An emergency stop button sits at each rear corner of a rescue vehicle, and this piece holds it on a frame post.

- The button's box is 68 x 68 mm. Its flat back has two M4 threads, 27 mm above and below its middle.
- The post is a 25 mm square steel tube with 3 mm corner radii. Its axis is upright, 42 mm to the outside of the button's middle. The box's back faces the post's rear face.
- The button's cable enters from below and must stay free.
- A person may hit the button with 250 N.
- No sharp corners toward people; rain and mud.
- Left and right posts should take the same piece.
- 100 a year.

A flat plate does this, laser-cut from 3 mm S235 and tumbled so that its edges are safe to touch. It is 68 mm high, like the box, and 85.5 mm wide. Its outer edge stops where the post's corner radius begins, which leaves a step for the weld and 19 mm of plate lying flat on the post.

A 250 N blow acts 32.5 mm from where the post's flat begins, so 8.1 N m bends a section of 68 x 3 mm. That gives 80 MPa, far below yield.

Two 4.5 mm holes take the M4 screws from the front. The corners have 5 mm radii. The plate is symmetrical about its horizontal middle, so turned over it fits the other post.

The model, in CadQuery:

```python
"""Button bracket. About the stop button's middle; its outer edge is welded to a post."""

import cadquery as cq

CLEAR = {2: 2.35, 3: 3.4, 4: 4.5, 6: 6.6, 8: 9, 10: 11, 12: 13.5, 16: 17.5}  # clearance holes by thread
PLATE = 3
TUBE = 25
TUBE_R = 3
RAIL_X = 367
BUTTON_X = 325
BUTTON_BOX = (68, 53)
BUTTON_SCREWS = ((0, -27), (0, 27))

result = (
    cq.Workplane("XY", origin=(-BUTTON_BOX[0] / 2, 0, 0))
    .box(
        BUTTON_BOX[0] / 2 + RAIL_X + TUBE / 2 - TUBE_R - BUTTON_X,
        BUTTON_BOX[0],
        PLATE,
        centered=(False, True, False),
    )
    .edges("|Z")
    .fillet(5)
    .faces(">Z")
    .workplane(origin=(0, 0, 0))
    .pushPoints(BUTTON_SCREWS)
    .hole(CLEAR[4])
)
```
